Chips and coolant fall on the middle of the gripper's face, where three jaw slots meet over the mechanism. Design the lid that closes it.
- Seat: a round recess in the head, 33.5 mm across and 2 mm deep. The lid must finish flush.
- Screws: three M3 countersunk to ISO 7046, theoretical head diameter 6.3, at 120° on a 25 mm circle. They go in at 0.6 N m and may not stand proud.
- Jaws: three steel tongues, 12 mm wide, slide radially just below the recess's floor, with 0.2 mm to spare. Their tips move between radius 4 and 14. The lid must still overlap them at 14 and should scrape chips off them.

It comes off for greasing. 500 a year.

A flat disc does the whole job. It is laser cut from 2 mm stainless 304, which fills the recess flush and does not rust under coolant.

At 33 mm across it leaves 0.25 mm all round, so it lifts out easily. Its edge at radius 16.5 covers the middle of the open jaws' tips by 2.5 mm. The same edge scrapes the tongues as they pass 0.2 mm below. The underside stays flat, because anything standing down from it would catch them.

The screw holes are 3.6 mm, countersunk at 90° to 6.3 mm. The cone is 1.35 mm deep, so 0.65 mm of straight hole remains and the heads do not reach through to the seat.

The part in OpenSCAD (millimetres):

```openscad
// Dust cover.

$fn = 96;

JAWS = 3;
JAW_ANGLE = 90;  // of the first jaw, from +x
BOLT_ANGLE = JAW_ANGLE - 180 / JAWS;  // the screws lie midway between the jaws
CAP_D = 33;
CAP_T = 2;
SCREW_PCD = 25;
SCREW_SINK = 6.3;
SCREW_HOLE = 3.6;
eps = 0.01;

// Through hole with a 90 degree countersink, its mouth at z = 0
module screw_hole() {
    sink_depth = (SCREW_SINK - SCREW_HOLE) / 2;
    rotate_extrude()
        polygon([
            [0, -CAP_T - eps],
            [SCREW_HOLE / 2, -CAP_T - eps],
            [SCREW_HOLE / 2, -sink_depth],
            [SCREW_SINK / 2 + eps, eps],
            [0, eps]
        ]);
}

module cover() {
    difference() {
        translate([0, 0, -CAP_T])
            cylinder(d = CAP_D, h = CAP_T);
        for (i = [0 : JAWS - 1])
            rotate([0, 0, BOLT_ANGLE + i * 360 / JAWS])
                translate([SCREW_PCD / 2, 0, 0])
                    screw_hole();
    }
}

cover();
```
